Each cover of an outdoor docking station swings through 85° on two hinges, and this pin is the axis of one. Measured along it from the hinge's middle, two cast aluminium lugs reach from 15.5 to 21.3 mm on either side, with bores of 10.0 mm. Between them the moving leaf turns on two polymer bushes, bore 10.04 mm, which lie from 4 to 15 mm on either side.

The drive loads the hinge with up to 700 N across the pin. A fitter must be able to take the pin out with hand tools after years of rain. With four in a station, 12,000 are needed a year.

Half of the 700 N passes from each bush to its lug, over 9 mm from middle to middle. That bends the pin with 3.2 N m, or about 32 MPa at 10 mm diameter, so strength is no problem and the bores decide the size. I turn it to 9.96 mm: 0.04 mm free in the lugs, 0.08 mm in the bushes.

Stainless 303 needs no coating that could wear off, and it cuts well on a bar lathe, where 12,000 a year are a steady job. But where rain gets in, it makes the aluminium of the lugs corrode, and the oxide would fill the 0.04 mm and seize the pin. So the pin must go in with waterproof grease, free of copper and graphite, in both lugs' bores, and be greased again each time it is out.

A head would have to be formed or turned from thicker bar. Instead both ends have a groove, 8 mm across and 1.1 mm wide, for a standard DIN 6799 clip, so the pin comes out either way. The grooves start 21.8 mm from the middle, 0.5 mm outside the lugs. With 2.4 mm of land beyond each groove and a small chamfer for entry, the pin is 50.6 mm long.

The part in CadQuery (millimetres):

```python
"""Hinge pin."""

import cadquery as cq

FORK_GAP = 30.4
LUG_T = 6.4
PIN_D = 10
PIN_PLAY, PIN_END, PIN_CHAMFER = 0.04, 3.5, 0.6

HINGE_PIN_CLIP = FORK_GAP / 2 + LUG_T + 0.2
E_CLIP = {8: (16, 1)}  # DIN 6799 by groove: outside, thickness
d = PIN_D
clip_at = HINGE_PIN_CLIP
groove = 8

r, end, width = (d - PIN_PLAY) / 2, clip_at + PIN_END, E_CLIP[groove][1] + 0.1
half = [(r, clip_at), (groove / 2, clip_at), (groove / 2, clip_at + width), (r, clip_at + width), (r, end - PIN_CHAMFER), (r - PIN_CHAMFER, end), (0, end)]
pin = (
    cq.Workplane("XZ")
    .polyline([*[(x, -z) for x, z in half[::-1]], *half])
    .close()
    .revolve(360, (0, 0, 0), (0, 1, 0))
)

result = pin
```
